A drone's speed controller lives in an open-topped metal case, and this part closes it and hangs it from the arm. Take the arm tube's axis as height datum and the clamp's middle as origin.

The case's rim is 41 mm down and measures 111 × 66 mm, from 54 mm inboard to 57 outboard, with M3 threads 5 mm in from its edges. Its wall is 2 mm thick, and round each screw a corner stands solid, 9.5 mm along the arm and 10 mm across. A clamp grips a 4 mm tongue, up to 36 mm long, between 38 and 26 mm below the axis, with two M4 screws at 12 mm either side, 32 mm down. The clamp's feet press on the surface at 38 mm.

A 16 × 42 mm socket with a 1.5 mm collar seal, squeezed to 1.2 mm, rises 30 mm outboard. A cable grommet needs a 6 mm hole, 42 mm inboard and 8 mm to one side. The unit weighs about 0.3 kg and must meet IP67.

Closing the case and hanging it are one job if the tongue grows out of the lid, so I mould both in PA6-GF30. Even at 10 g the unit pulls with only 30 N, which is nothing for a 36 × 4 mm tongue.

The plate is 3 mm thick, which fills the height between rim and clamp feet. It overhangs the case by 1 mm all round, which hides the scatter of both parts. A hanging drop is about 5 mm wide and still wets the joint, so the cord has to keep the water out.

Sealing sets the rest. A groove 1.8 mm wide and 1 mm deep follows the rim inside the screws and takes a 1.5 mm sponge cord. The socket's window is 1.2 mm larger on each side, the room its collar seal needs when squeezed.

All openings face the mould's pull. Only the two tongue holes run across it; they are drilled afterwards, which saves a slide in the tool.

CAD program (CadQuery, mm):

```python
"""Controller lid."""

import cadquery as cq

DRAFT = 1.5  # castings and mouldings
CLEAR = {3: 3.4, 4: 4.5, 5: 5.5, 6: 6.6, 8: 9}
CORD_GROOVE = (1.8, 1)
CORD_OUT = 0.85
COLLAR_GAP = 1.2
CLAMP_W, CLAMP_SCREW_X, CLAMP_SCREW_Z, CLAMP_LOW, TONGUE_T = 38, 12, 32, -38, 4
ESC_X = (-54, 57)
ESC_W = 66
ESC_RIM = -41
ESC_SCREWS = [(x, side * (ESC_W / 2 - 5)) for x in (-49, 52) for side in (1, -1)]
SIDES = (1, -1)
ESC_LENGTH = ESC_X[1] - ESC_X[0]
ESC_MIDDLE = (ESC_X[0] + ESC_X[1]) / 2

TONGUE_TOP = -26.5
ESC_SOCKET = (16, 42)
ESC_SOCKET_X = 30
ESC_OUT = (-42, -8)
VALVE_GROMMET = 6


def esc_room(height, offset=0):
    """The hollow of the case, seen from above; the solid corners round its screws are left out of it."""
    length, width = ESC_LENGTH + 2 * offset, ESC_W - 4 + 2 * offset
    plane = cq.Workplane("XY", origin=(ESC_MIDDLE, 0, ESC_RIM))
    room = plane.rect(length - 4, width - 16).extrude(height)
    room = room.union(plane.rect(length - 19, width).extrude(height))
    room = room.edges("|Z").edges(">X or <X or >Y or <Y").fillet(1.5 + offset)
    inner_corners = cq.selectors.BoxSelector(
        (ESC_MIDDLE - 50, -27, ESC_RIM - 1), (ESC_MIDDLE + 50, 27, ESC_RIM + height + 1)
    )
    return room.edges("|Z").edges(inner_corners).fillet(3 - offset)


# plate
plate = cq.Sketch().rect(ESC_LENGTH + 2, ESC_W + 2).vertices().fillet(6)
lid = (
    cq.Workplane("XY", origin=(ESC_MIDDLE, 0, ESC_RIM))
    .placeSketch(plate)
    .extrude(CLAMP_LOW - ESC_RIM, taper=DRAFT)
)

# tongue
tongue = (
    cq.Workplane("XY", origin=(0, 0, CLAMP_LOW))
    .rect(CLAMP_W - 2, TONGUE_T)
    .extrude(TONGUE_TOP - CLAMP_LOW, taper=0.5)
)
lid = lid.union(tongue)

# cord groove
groove = esc_room(CORD_GROOVE[1], CORD_OUT + CORD_GROOVE[0] / 2).cut(
    esc_room(CORD_GROOVE[1], CORD_OUT - CORD_GROOVE[0] / 2)
)
lid = lid.cut(groove)

# screw holes, socket window and valve grommet
below = cq.Workplane("XY", origin=(0, 0, ESC_RIM - 1))
through = CLAMP_LOW - ESC_RIM + 2
window = (
    below.center(ESC_SOCKET_X, 0)
    .rect(ESC_SOCKET[0] + 2 * COLLAR_GAP, ESC_SOCKET[1] + 2 * COLLAR_GAP)
    .extrude(through)
    .edges("|Z")
    .fillet(3 + COLLAR_GAP)
)
lid = (
    lid.cut(below.pushPoints(ESC_SCREWS).circle(CLEAR[3] / 2).extrude(through))
    .cut(window)
    .cut(below.pushPoints([ESC_OUT]).circle(VALVE_GROMMET / 2).extrude(through))
)

# clamp screw holes through the tongue
tongue_holes = (
    cq.Workplane("XZ")
    .pushPoints([(side * CLAMP_SCREW_X, -CLAMP_SCREW_Z) for side in SIDES])
    .circle(CLEAR[4] / 2)
    .extrude(TONGUE_T, both=True)
)
lid = lid.cut(tongue_holes)

result = lid
```
